- Function: the pivot of a rocking wheel carrier on a floor-cleaning robot.
- Datum: the middle of the fixed block that it passes through.
- Block: 38 mm wide, bored 8.1 mm.
- Carrier: two cheeks, 52 mm over their outer faces, with polymer bushes of 8.06 mm bore, 6 mm long without their flanges. It rocks 8° each way.
- Outboard neighbour: the wheel's screw heads sweep past 5.5 mm beyond the cheek's face, or 31.5 mm from the datum.
- Greatest load: 760 N on one bush, when the robot is pushed sideways.
- The workshop must be able to draw it out with hand tools to renew the bushes.
- Floor water and grit. 4,000 a year.

The bores set an 8 mm diameter. What remains is how to keep the pin in when a turning wheel passes close to its end.

A head or a split pin would take up that room, so I cut a groove near each end for a 6 mm spring clip. The grooves are 52.8 mm apart, which gives the pin 0.8 mm of end play. Only 2.5 mm of pin stands beyond each groove. The pin is then 59.3 mm long and ends 29.7 mm from the middle, 1.8 mm short of the screw heads, or 1.4 mm when it has slid across.

Bending is mild: 760 N acts about 4 mm outside the block, so 3 N m on 50 mm³ gives 60 MPa. The bush sees 760 / (8 × 6) = 16 MPa.

I turn it from 303 stainless bar, since rust would wear the polymer. Chamfers of 0.5 mm lead it into the bushes.

The part in FreeCAD (millimetres):

```python
"""Bogie pin."""

import FreeCAD as App
import Part
from FreeCAD import Vector

HUB_X = 174
BOGIE_X = (122, HUB_X)
PIN_D = 8
PIN_END = 2.5
PIN_PLAY = 0.8
GROOVE = (6, 0.75)


def turned(points):
    """Half section (radius, z) for revolving about z."""
    return Part.Face(Part.makePolygon([Vector(u, 0, z) for u, z in points + points[:1]]))


grip, r = BOGIE_X[1] - BOGIE_X[0] + PIN_PLAY, PIN_D / 2
tip = grip / 2 + GROOVE[1] + PIN_END
half = [
    (r, grip / 2),
    (GROOVE[0] / 2, grip / 2),
    (GROOVE[0] / 2, grip / 2 + GROOVE[1]),
    (r, grip / 2 + GROOVE[1]),
    (r, tip - 0.5),
    (r - 0.5, tip),
    (0, tip),
]
profile = turned([(u, -z) for u, z in half[::-1]] + half)

result = profile.revolve(Vector(0, 0, 0), Vector(0, 0, 1), 360)
Part.show(result)
```
